- End fitting that bolts a round brace to the leg or centre of a seabed lander.
- Measure from the bolt's axis.
- Below: a flat lug, 4 mm thick, with a clearance hole for one M5 bolt; the bolt's 8.5 mm head bears on this part. Towards the brace the lug ends at most 12 mm from the axis.
- The brace is an 8 mm stainless rod, square to the bolt. Its end lies 15.25 mm from the axis.
- On some lugs a second bolt, with the same fitting, sits 29 mm away, so keep within 14 mm of the axis on that side.
- Force along the rod: 420 N, both ways.
- Permanently wet in sea water during dives.
- 96 needed each year.

Flattening and drilling the rod's end would need a press and leave a thin edge to check for cracks. A separate eye of 4 mm 316 plate, laser cut and welded on, keeps the rod a plain sawn length.

The eye is a fork. Its slot is 8.25 mm wide and starts 15 mm from the bolt, so the rod lies centred in it and is welded along both prongs. The rod's axis runs through the middle of the plate, so the pull has no offset between rod and eye; the lug below lies 4 mm off, middle to middle. Starting the slot at 15 mm also keeps weld and rod clear of the bolt's head, and of the lug: the rod hangs 2 mm below the plate, but its end stays 3.25 mm clear of the lug's edge.

Round the 5.5 mm hole the eye has a radius of 8 mm, inside the 14 mm allowed. The weakest section is the two prongs at the slot's root, 2 × 3.4 × 4 = 27 mm², which see 420 / 27 = 16 MPa from the pull itself. The lug's offset also bends them, by up to 420 × 4 = 1680 N mm on 2 × 3.4 × 4² / 6 = 18 mm³, or 93 MPa. Together that is 109 MPa, about half of the 200 MPa at which 316 yields. The prongs reach to 30 mm, giving about 15 mm of weld on each side.

CAD program (FreeCAD, mm):

```python
"""Brace eye. The rod lies in the fork, along +x."""

import FreeCAD as App
import Part
from FreeCAD import Vector

PLATE = 4  # the eye's thickness
TAB_PLAY = 0.25  # the slot is so much wider than the rod
CLEAR = {2.5: 2.9, 3: 3.4, 4: 4.5, 5: 5.5, 6: 6.6}  # clearance holes, ISO 273
BRACE_D = 8
EYE_R, EYE_LONG, EYE_NECK = 8, 30, 15

outline = Part.makePolygon([
    Vector(0, -EYE_R, 0),
    Vector(EYE_LONG, -EYE_R + 1, 0),
    Vector(EYE_LONG, EYE_R - 1, 0),
    Vector(0, EYE_R, 0),
    Vector(0, -EYE_R, 0),
])
fork = Part.Face(outline).extrude(Vector(0, 0, PLATE))
corners = [
    e for e in fork.Edges
    if abs(e.CenterOfMass.x - EYE_LONG) < 0.01 and abs(e.CenterOfMass.z - PLATE / 2) < 0.01
]
fork = fork.makeFillet(1, corners)

eye = Part.makeCylinder(EYE_R, PLATE).fuse(fork).removeSplitter()
hole = Part.makeCylinder(CLEAR[5] / 2, PLATE + 2, Vector(0, 0, -1))
slot_width = BRACE_D + TAB_PLAY
slot = Part.makeBox(EYE_LONG, slot_width, PLATE + 2, Vector(EYE_NECK, -slot_width / 2, -1))
eye = eye.cut(hole).cut(slot).removeSplitter()

result = eye
Part.show(result)
```
